- Planet gear for the three slower stages of a small gearhead. One design serves all three.
- Runs on a hardened 2.00 mm pin, 4.5 mm from the gearhead's axis.
- Meshes inward with a sun of 15 teeth and outward with a ring of 45, module 0.3, 20°. The ring's tips are cut short at a radius of 6.55 mm.
- Axial room between the carriers: 2.4 mm.
- Worst load: 42 N on the pin, 21 N at each mesh; 148 and 74 N for a moment if the output is blocked.
- Fastest stage: about 1,350 rpm on the pin. Greased for life.
- Play matters: it is felt at the end of a 140 mm arm.
- Nine in each unit, 180,000 a year.

Sun and ring fix the tooth count: (45 − 15)/2 = 15. The outside is then 5.1 mm. A width of 2.2 mm leaves 0.1 mm at each side.

By the simple beam formula a tooth sees 21/(2.2 × 0.3 × 0.29) = 110 MPa in use and nearly 390 MPa when blocked. That, and the sliding on the pin, calls for a case-hardened steel. Module 0.3 is too fine to sinter, so the blanks are turned and hobbed.

The bore is reamed before hardening, to 2.03 mm. That is enough for grease and adds only 0.03 mm of play. Each tooth is 0.02 mm thinner than half a pitch, so the mesh can't bind. Between bore and tooth roots 0.86 mm of steel remains. Both ends of the teeth are chamfered by 0.2 mm, so the planets slip into mesh during assembly.

The model, in FreeCAD:

```python
"""Steel planet."""

import FreeCAD as App
import Part
from FreeCAD import Vector
from math import acos, cos, degrees, pi, radians, sin, tan

MODULE = 0.3
PRESSURE_ANGLE = 20
BACKLASH = 0.02
PLANET_Z = 15
PLANET_W = 2.2
TOOTH_EDGE = 0.2
PLANET_BORE = 2.03  # reamed, and moved 0.002 by the quench; with the teeth, the four stages lose 1.2 degrees at the shaft


def polar(r, angle):
    return Vector(r * cos(radians(angle)), r * sin(radians(angle)), 0)


def teeth(count, inner, outer, thicker):
    """An involute outline between two radii, with a tooth on +X that is so much thicker than half a pitch."""
    pitch = MODULE * count / 2
    base = pitch * cos(radians(PRESSURE_ANGLE))
    involute = lambda r: tan(acos(min(base / r, 1))) - acos(min(base / r, 1))
    half = lambda r: degrees((pi * MODULE / 2 + thicker) / (2 * pitch) + involute(pitch) - involute(r))
    start, step = max(base, inner), 360 / count
    edges = []
    for middle in (k * step for k in range(count)):
        low, high = middle - half(start), middle + half(start)
        if start > inner:
            edges.append(Part.LineSegment(polar(inner, low), polar(start, low)).toShape())
        edges.append(Part.Arc(*[polar(r, middle - half(r)) for r in (start, pitch, outer)]).toShape())
        edges.append(Part.Arc(*[polar(outer, middle + side * half(outer)) for side in (-1, 0, 1)]).toShape())
        edges.append(Part.Arc(*[polar(r, middle + half(r)) for r in (outer, pitch, start)]).toShape())
        if start > inner:
            edges.append(Part.LineSegment(polar(start, high), polar(inner, high)).toShape())
        edges.append(Part.Arc(polar(inner, high), polar(inner, middle + step / 2), polar(inner, low + step)).toShape())
    return Part.Face(Part.Wire(edges))


def spur(count, backlash=BACKLASH):
    return teeth(count, MODULE * (count / 2 - 1.25), MODULE * (count / 2 + 1), -backlash)


def gear_blank(count, width):
    """The turned outline that chamfers the ends of the teeth."""
    r, c = MODULE * (count / 2 + 1) + 0.1, TOOTH_EDGE + 0.1
    bottom = Part.makeCone(r - c, r, c)
    middle = Part.makeCylinder(r, width - 2 * c, Vector(0, 0, c))
    top = Part.makeCone(r, r - c, c, Vector(0, 0, width - c))
    blank = bottom.multiFuse([middle, top])
    # the seam goes in a gap, so that it splits no tooth
    return blank.rotated(Vector(0, 0, 0), Vector(0, 0, 1), 180 / count)


count = PLANET_Z
width = PLANET_W
bore = PLANET_BORE

wheel = spur(count).extrude(Vector(0, 0, width))
wheel = wheel.common(gear_blank(count, width))
wheel = wheel.cut(Part.makeCylinder(bore / 2, width))

result = wheel
Part.show(result)
```
